In a hand-set dovetail slide of hard-anodised aluminium, this loose strip carries the push of two clamp levers to the slide's flank. It lies in a gap 5.3 mm wide, measured across the slide, between two parallel 60° faces, in a slot 12 mm deep and 85 mm long. From the slot's lower end, levers with flat 4.5 mm points press at 19.5 and 76 mm with 2.5 kN each, and an M3 screw that must keep the strip in place enters at 48 mm, all 6 mm from the slot's mouth; when shut, the points stop 2.5 mm from the slide's flank, and 150 strips are needed a year.

The strip should wear before the slide's hard coat does, so it is brass. It starts as strip bevelled to 60° on its edges, 5 mm wide across the slide and 11.5 mm high, and is sawn to 83 mm. That leaves 0.3 mm of room in the gap when the levers are open.

Each lever point sits in a flat-bottomed dimple of 4.7 mm, cut 2.5 mm deep on the lever's axis. The dimples stop the strip from creeping along with the slide, and they give the points a square seat on a sloping face. Under a 4.5 mm point, 2,500 N / 15.9 mm² is 157 MPa, which hard-drawn brass bears. An M3 thread between the dimples takes the keeper screw. The upper end has a 2 mm lead-in on the slide's side, so a slide coming from above doesn't catch on it.

The part in CadQuery (millimetres):

```python
"""Gib. Its origin is the corner at its lower end, on the slide's side, 0.25 mm inside the slot's mouth; y runs into the slot, z up along it."""

import math
import cadquery as cq

TAIL_X = 24
TAIL_H = 11.5
TAIL_ANGLE = 60
TAIL_PLAY = 0.04
GIB_T = 5
TAIL_SLOPE = 1 / math.tan(math.radians(TAIL_ANGLE))
ENTRY_CHAMFER = 2
KEEPER_Z = 259
CLAMP_Z = 211
CLAMP_H = 85
LEVER_X, LEVER_Y, LEVER_Z, STUD_L, DOG_D = 62, 6, (287, 230.5), 32, 4.5

GIB_L = CLAMP_H - ENTRY_CHAMFER
GIB_H, GIB_Y, GIB_DIMPLE = TAIL_H, 0.25, DOG_D + 0.2
GIB_X = TAIL_X + (GIB_Y + TAIL_PLAY) * TAIL_SLOPE + 0.02
GIB_SECTION = [(0, 0), (GIB_T, 0), (GIB_T + GIB_H * TAIL_SLOPE, GIB_H), (GIB_H * TAIL_SLOPE, GIB_H)]
GIB_SEAT, GIB_INWARD = LEVER_X - STUD_L - GIB_X, cq.Vector(1, -TAIL_SLOPE, 0).normalized()

entry = (
    cq.Workplane(cq.Plane((0, 0, GIB_L), GIB_INWARD, GIB_INWARD.cross(cq.Vector(0, 0, 1))))
    .polyline([(0, 0), (0, -ENTRY_CHAMFER / TAIL_SLOPE), (ENTRY_CHAMFER, 0)])
    .close()
    .extrude(2 * GIB_H, both=True)
)
keeper_hole = (
    cq.Workplane("YZ")
    .center(LEVER_Y - GIB_Y, KEEPER_Z - CLAMP_Z)
    .circle(3 / 2)
    .extrude(GIB_SECTION[2][0])
)
dimples = (
    cq.Workplane("YZ")
    .workplane(offset=GIB_SEAT)
    .pushPoints([(LEVER_Y - GIB_Y, z - CLAMP_Z) for z in LEVER_Z])
    .circle(GIB_DIMPLE / 2)
    .extrude(GIB_T)
)

result = (
    cq.Workplane("XY")
    .polyline(GIB_SECTION)
    .close()
    .extrude(GIB_L)
    .cut(entry)
    .cut(keeper_hole)
    .cut(dimples)
)
```
